We lift a 2,000 kg transformer by four points on top of its frame, and I want any two of them to be able to take it all. That makes 9.8 kN upward on one. This is the point for the rear pair, 1,000 pieces a year.

It stands on the top face of a steel tube, 50 mm deep with a 5 mm wall, along the middle of that face. The crane's shackles are made for 30 mm holes, and their pins lie front to back.

A copper neutral bar runs parallel to the tube behind it. Its top edge is 65 mm above the tube's top face, and its bolts come to within 50 mm of the tube's middle. The shackle must pull from above the bar's edge. The transformer may be 1,450 mm high, and the tube's top is at 1,195 mm. It is used indoors, after storage down to −25 °C.

The neutral bar sets the height. With the plate 95 mm tall and the 30 mm eye centred 66 mm up, the loaded top of the eye is at 81 mm, or 16 mm above the bar's edge. The transformer then stands 1,290 mm high.

It is a flat S235 plate, 9.53 mm thick, laser-cut with its eye, deburred, and welded to the tube. Nothing needs bending.

The least metal is the 14 mm over the eye. In shear it sees 9,800 / (2 × 14 × 9.53) = 37 MPa, far below the 136 MPa (0.58 × 235) at which the steel yields in shear.

The sides spread from 63 mm at the top to 93 mm at the base. The tube's wall is only 5 mm thick, and the longer weld brings the pull down to 9,800 / 93 = 105 N per millimetre. The top corners are rounded to 6 mm.

CAD program (FreeCAD, mm):

```python
"""Rear lug, drawn lying flat: x runs along the tube, y is the height above its top face, and z leads from the plate's rear face to its front one."""

import FreeCAD as App
import Part
from FreeCAD import Vector

GAUGE = {0.5: 0.46, 1.5: 1.52, 3: 3.04, 5: 4.76, 8: 7.94, 10: 9.53, 12: 12.7}  # the stock thickness for each metric one
LUG_BASE, LUG_TOP, LUG_T, LUG_R, LUG_EYE, LUG_EYE_DROP = 93, 63, GAUGE[10], 6, 30, 29
REAR_LUG_H = 95
height = REAR_LUG_H

plate = Part.makePolygon([
    Vector(-LUG_BASE / 2, 0, 0),
    Vector(LUG_BASE / 2, 0, 0),
    Vector(LUG_TOP / 2, height, 0),
    Vector(-LUG_TOP / 2, height, 0),
    Vector(-LUG_BASE / 2, 0, 0),
])
lug = Part.Face(plate).extrude(Vector(0, 0, LUG_T))

# the two short edges through the plate's thickness at the top corners
corners = [
    e for e in lug.Edges
    if abs(e.CenterOfMass.y - height) < 0.001 and abs(e.CenterOfMass.z - LUG_T / 2) < 0.001
]
lug = lug.makeFillet(LUG_R, corners)

eye = Part.makeCylinder(LUG_EYE / 2, LUG_T + 2, Vector(0, height - LUG_EYE_DROP, -1))
lug = lug.cut(eye)

result = lug
Part.show(result)
```
